- Job: floor of the front housing of a transfer vehicle; it carries the pump set and the main switchgear.
- Datum: x forward from the rear bulkhead's face, y from the vehicle's centreline.
- Walls: side walls' inner faces at y ±485; front wall's inner face at x 587. At y ±480 the front corners turn back by 33°. A cross wall stands on the floor at x 315 to 327.
- Pump set, 48 kg: four 9 mm foot holes at x 354 and 566, y -330 and -130. Its feet are 8 thick.
- Switchgear, held by M6 at (400, 95), (400, 269), (400, 325), (400, 425), (510, 181.5) and (510, 398.5). A sealed box round it covers x 338 to 578, y 75 to 475.
- The underside is 24 above the ground, so nobody can reach below it.
- Spilt oil and wash water must get out. Five a year.

The floor has to close the housing and hold everything from above, since no hand or spanner fits underneath. I laser-cut it from 8 mm S355 plate, weld it in and tap the holes in the plate itself: four M8 for the pump and six M6 for the switchgear. An M8 x 16 screw through the pump's 8 mm foot then fills the full 8 mm of thread and ends flush below.

The plate fills the space between the walls, 587 by 970. Its front corners are cut back by 25, or they would run into the bend of the corner walls.

Three 20 mm drain holes let oil and water out: two at the rear corners and one ahead of the cross wall, which would otherwise dam the front part. All three lie outside the sealed box. The threads are masked when the housing is painted.

The model, in OpenSCAD:

```openscad
// Front floor. Here x counts from the vehicle's middle, so the brief's datum, the bulkhead's face, lies at x 1030; z = 0 is the underside.

$fn = 96;

WELL_X = 1015;
BEAM_Y = 500;
PLATE_T = 15;
WALL_T = 8;
END_X = 1625;
WALL_X = WELL_X + PLATE_T;
FLOOR_T = 8;
DRAIN_D = 20;
DRAINS = [[1060, -450], [1060, 450], [1375, -460]];
PUMP_AT = [1490, -230];
PUMP_BOLTS = [212, 200];
FUSE_AT = [1430, 182];
CONTACTOR_AT = [1430, 375];
CHOPPER_AT = [1540, 290];
FUSE = [70, 154, 50];
CONTACTOR = [60, 80, 90];
CHOPPER = [114, 197, 72];
FOOT_REACH = 10;
BAY_Y = BEAM_Y - PLATE_T;
CORNER = 25;
SIDES = [-1, 1];
eps = 0.1;

function grid(pitch, at) =
    [for (i = SIDES, j = SIDES) at + [i * pitch[0] / 2, j * pitch[1] / 2]];

// The two fixing holes of a switchgear unit.
function feet(size, at) =
    [for (s = SIDES) at + [0, s * (size[1] / 2 + FOOT_REACH)]];

GEAR_SCREWS = concat(feet(FUSE, FUSE_AT), feet(CONTACTOR, CONTACTOR_AT), feet(CHOPPER, CHOPPER_AT));

module holes(d, points) {
    for (p = points)
        translate([p[0], p[1], -eps])
            cylinder(d = d, h = FLOOR_T + 2 * eps);
}

module bay_floor() {
    end = END_X - WALL_T;
    linear_extrude(height = FLOOR_T)
        polygon([
            [WALL_X, -BAY_Y],
            [end - CORNER, -BAY_Y],
            [end, CORNER - BAY_Y],
            [end, BAY_Y - CORNER],
            [end - CORNER, BAY_Y],
            [WALL_X, BAY_Y]
        ]);
}

difference() {
    bay_floor();
    holes(DRAIN_D, DRAINS);
    holes(8, grid(PUMP_BOLTS, PUMP_AT));
    holes(6, GEAR_SCREWS);
}
```
